- Holds a satellite antenna's mast on a printed plastic wing. z = 0 is the wing's top, on the mast's axis.
- The wing is 13 thick here, with a steel disc of 1.5 beneath. Both have three 4.5 holes on a 16 circle, for M4 x 25 screws from below.
- In the wing's top is a socket 8.2 across and 3 deep, over the cable way.
- The mast's lower fitting has a male M10 x 1 thread that ends at z = 15, and a 14 shoulder that lands at z = 23.
- An antenna lead with a 3.6 plug must pass up the middle.
- A line may knock the antenna with 20 N at z = 247: 4.9 N m.
- Salt spray and sun.
- 80 a year.

Apart from three holes the piece is round, so it is turned from 6061 bar, drilled in a jig and anodised against salt.

A stub 8 across and 3 long centres it in the wing. The 24 flange gives the knock something to lean on. Tipping about its edge, the worst screw pulls 4,940 x 20 / (20² + 2 x 8²) = 187 N, which is little for an M4.

The screws reach 25 - 13 - 1.5 = 10.5 into the foot. The threads are 12 deep and blind, so no water comes up through them. About 2 of metal is left outside them.

Above the flange the body narrows to 14, to match the mast's shoulder. The M10 x 1 thread runs from z = 13 to 23 and leaves room below the fitting's end, so the shoulder seats first. A 5 bore passes the plug.

The part in CadQuery (millimetres):

```python
"""Aerial foot."""

import math
import cadquery as cq


def polar(radius, degrees):
    return radius * math.cos(math.radians(degrees)), radius * math.sin(math.radians(degrees))


def ring_of(diameter, count, start=0.0):
    return [polar(diameter / 2, start + 360 * k / count) for k in range(count)]


AERIAL_STUB = (8, 3)
AERIAL_SCREWS = ring_of(16, 3)  # one outboard, and one on each side of the cable way
FOOT_TAP = (12, 13.5)  # thread and drill

# the shoulder, rounded between the upright side and the slope to the top
SHOULDER_RADIUS = 8
slope = math.atan2(12 - 7, 23 - 14)
setback = SHOULDER_RADIUS * math.tan(slope / 2)

stub_radius, stub_length = AERIAL_STUB[0] / 2, AERIAL_STUB[1]

foot = (
    cq.Workplane("XZ")
    .moveTo(2.5, -stub_length)
    .lineTo(stub_radius - 0.5, -stub_length)
    .lineTo(stub_radius, -stub_length + 0.5)
    .lineTo(stub_radius, 0)
    .lineTo(12 - 0.3, 0)
    .lineTo(12, 0.3)
    .lineTo(12, 14 - setback)
    .tangentArcPoint(
        (12 - setback * math.sin(slope), 14 + setback * math.cos(slope)), relative=False
    )
    .lineTo(7, 23)
    .lineTo(5, 23)
    .lineTo(5, 13)
    .lineTo(4.5, 13)
    .lineTo(4.5, 11)
    .lineTo(2.5, 11)
    .close()
    .revolve(360, (0, 0, 0), (0, 1, 0))
)

screws = cq.Workplane("XY").pushPoints(AERIAL_SCREWS)
foot = foot.cut(screws.circle(2).extrude(FOOT_TAP[0]))
foot = foot.cut(screws.circle(1.65).extrude(FOOT_TAP[1]))

result = foot
```
